- Presses down on the lid of a drone's cargo box, so that the box sits firmly on its two hooks and does not rattle.
- Stuck under a flat seat, 16 mm along the aircraft and 18 mm across.
- With the box latched, the lid lies 2.8 mm below the seat.
- The lid is 1 mm card and must not be dented.
- Pressed and released at every delivery, outdoors.
- Four per aircraft, 800 a year.

The lid stops 2.8 mm below the seat, so the pad has to be thicker than that and give way. I take foam of 4 mm: latching squeezes it by 1.2 mm, or 30%. That keeps the lid in touch with it if the box hangs slightly low, and foam spreads the push over the card.

It measures 14 × 16 mm, which leaves 1 mm of seat showing all round, so a pad stuck on a little crooked still has support. Its corners are rounded to 3 mm, which gives them less to peel by as boxes come and go. It is a plain piece cut from flat sheet, with no tool.

The part in CadQuery (millimetres):

```python
"""Carton pad."""

import cadquery as cq

PAD_T = 4

result = (
    cq.Workplane("XY")
    .rect(14, 16)
    .extrude(PAD_T)
    .edges("|Z")
    .fillet(3)
)
```
